Vapour leaves our benchtop vacuum concentrator through a hose connection in the rear panel. Please design that connection.

Take the panel's outer face as datum. The panel is 2 mm sheet with a round hole of 16.3 mm, and has ordinary air on both sides. Inside the machine, a clamped hose of 12 mm bore ends 15 mm behind the datum. Outside, the user pushes on a second hose of 12 mm bore by hand, with perhaps 70 N, and it must not slip off when tugged. The connection may stand out by up to 100 mm.

The clear bore must be at least 7 mm. Water and ethanol vapour pass through at pressures down to 2 mbar. We need 300 a year.

Two hoses meet at a sheet panel, so I make one straight piece with barbs at both ends and a bulkhead thread between. It is turned from 22 mm hexagon bar in stainless 316, which resists the wet vapour. A 5 mm length of the hexagon is left as the head. It bears on the panel and takes a spanner while the nut behind is tightened.

The M16 × 1.5 thread fits the 16.3 mm hole and ends 14 mm behind the panel's face, 1 mm short of the inner hose. The panel needs no seal, because the vacuum stays inside hose and nozzle.

Each end has three barbs of 13.6 mm, which stretch the hose by 13%. They taper towards the tip and are square behind, so the hose slides on more easily than it comes off.

The 8.5 mm bore exceeds the 7 mm asked and leaves (12 − 8.5) / 2 = 1.75 mm of wall between the barbs. The nozzle stands out 31 mm.

The part in OpenSCAD (millimetres):

```openscad
// Vacuum nozzle.

$fn = 96;

eps = 0.01;

// Three barbs for hose of 12 bore, from the root at z to the tip.
function barbs(z, way) = concat(
    [for (i = [0:2], p = [[6, 0], [6.8, 0], [6.8, 1], [6, 4]])
        [p[0], z + way * (6 * i + p[1])]],
    [[5.6, z + way * 18]]
);

function reversed(points) = [for (i = [len(points) - 1:-1:0]) points[i]];

NOZZLE_FLATS = 22;
NOZZLE_OUT = concat(reversed(barbs(13, 1)), [[6, 5], [13, 5], [13, 0]]);
NOZZLE_IN = concat([[8, 0], [8, -13], [7, -14], [6, -14]], barbs(-18, -1));
NOZZLE_BORE = 4.25;

// A solid of revolution, its profile closed along the axis.
module turned(profile) {
    rotate_extrude()
        polygon(concat(
            [[0, profile[0][1]]],
            profile,
            [[0, profile[len(profile) - 1][1]]]
        ));
}

difference() {
    intersection() {
        turned(concat(NOZZLE_OUT, NOZZLE_IN));
        linear_extrude(height = 80, center = true)
            circle(r = NOZZLE_FLATS / 2 / cos(30), $fn = 6);
    }
    translate([0, 0, -36 - eps])
        cylinder(r = NOZZLE_BORE, h = 67 + 2 * eps);
}
```
